This seal lies between the mouth of a vacuum oven's chamber and a flat glass pane in its door.

Heights are from the cabinet's front wall, widths outward from the chamber's inner face.
- Mouth: 300 × 275 inside, corner radius 25. It ends in a flange 8 wide and 3 thick, whose face is at height 7.
- The front wall's opening begins at width 9.5.
- Pane: 345 × 335, centred. Latched, it stands at height 16, pressed by springs with 150 N; this must make the first seal.
- Under vacuum the air adds about 10 kN. The pane can follow 2 mm inward, no more.
- Shelves 292 wide pass through the mouth.
- Up to 200 °C, with solvent vapour.
- Comes off by hand for wiping, without glue or tools.
- 2,000 a year.

Two jobs need two shapes. A thin flared lip reaches height 18, so the latched pane bends it by 2 mm and seals with little force. On the flange it ends some 17 mm out, 5 mm inside the pane's nearest edge. Beside it a solid land, 9 mm high over the flange, takes the air's load: 10 kN on about 9,100 mm² is 1.1 MPa. I expect it to give a sixth, 1.5 mm, within the pane's 2 mm.

Silicone of 60 Shore A stands the heat. Moulding the ring in one piece avoids joints at the corners, where a cut cord would leak.

It holds by stretch. The skirt is moulded 5% shorter than the flange is round, and a rib all the way round hooks behind the flange by 1 mm. A cuff covers the flange's inner edge; it stands in by 1 mm, which leaves 298 for the shelves.

The heat sets the ring's size. Silicone grows by about 0.25 mm per metre and kelvin, the steel flange by 0.017. A ring moulded to the mouth's own 300 × 275, with a skirt 0.5 mm tight on each side, loses its stretch after 12 K of warming. At 200 °C it is some 45 mm too long for the flange's 1,160 mm round, and bulges off it when the door is opened. So the section is drawn round an outline of 285 × 261, 95% of the mouth, which leaves the ring about 1% tight at 200 °C. The rib runs all the way round, as the stretch would otherwise roll the corners off the flange. Stretched like this, the cold lip and land stand 0.3 and 0.2 mm lower. The springs press the pane after them, so the lip is still bent by 2 mm; with the 1.5 mm that the land gives, the pane moves 1.7 mm inward of its 2.

The model, in build123d, shows the ring as it is moulded, before it is stretched:

```python
"""Gasket. Silicone of 60 Shore A: the skirt is stretched over the rim, a rib all round hooks behind it, and the tapered cuff stays outside the shelves' way.
The lip makes the first seal with 70 N; the latched pane rests on the land, which gives a sixth under vacuum."""

from build123d import *

DEPTH = 360
ROOM_W = 300
ROOM_H = 275
ROOM_R = 25
RIM = 7
RIM_W = 8
RIM_T = 3
PANE_Y = DEPTH + 16
LIP_SQUEEZE = 2


def round_room(grow):
    """Width, height and corner radius of an outline that lies so far outside the chamber's inner face."""
    return ROOM_W + 2 * grow, ROOM_H + 2 * grow, ROOM_R + grow


GASKET_LAND, GASKET_LIP, GASKET_GROOVE = PANE_Y - DEPTH, PANE_Y - DEPTH + LIP_SQUEEZE, 12
GASKET_FLARE, GASKET_SKIRT, GASKET_CUFF, GASKET_GRIP, GASKET_HOOK = 17, 12, -1, 0.5, 1.5
GASKET_SHRINK = 0.95  # moulded smaller than the mouth, so that it is still tight on the rim at 200 C

lip, land, groove, edge = GASKET_LIP, GASKET_LAND, GASKET_GROOVE, RIM_W - GASKET_GRIP
with BuildPart() as gasket:
    with BuildSketch(mode=Mode.PRIVATE) as mouth:
        RectangleRounded(*[GASKET_SHRINK * size for size in round_room(0)])
    with BuildSketch(Plane.XZ.shift_origin((GASKET_SHRINK * ROOM_W / 2, 0, 0))):
        Polygon((GASKET_CUFF, RIM), (GASKET_CUFF / 2, RIM - RIM_T), (0, RIM - RIM_T), (0, RIM), (edge, RIM), (edge, RIM - RIM_T),
                (RIM_W - GASKET_HOOK, RIM - RIM_T - 0.5), (RIM_W - GASKET_HOOK, 2.5), (RIM_W + 1, 0), (GASKET_SKIRT, 0),
                (GASKET_SKIRT, groove - 1.5), (GASKET_FLARE, lip - 0.5), (GASKET_FLARE - 1, lip), (GASKET_SKIRT - 1.5, groove), (RIM_W + 1, groove),
                (RIM_W + 0.5, land), (-0.5, land), (GASKET_CUFF, land - 2), align=None)
    sweep(path=mouth.sketch.wire())

result = gasket.part
```
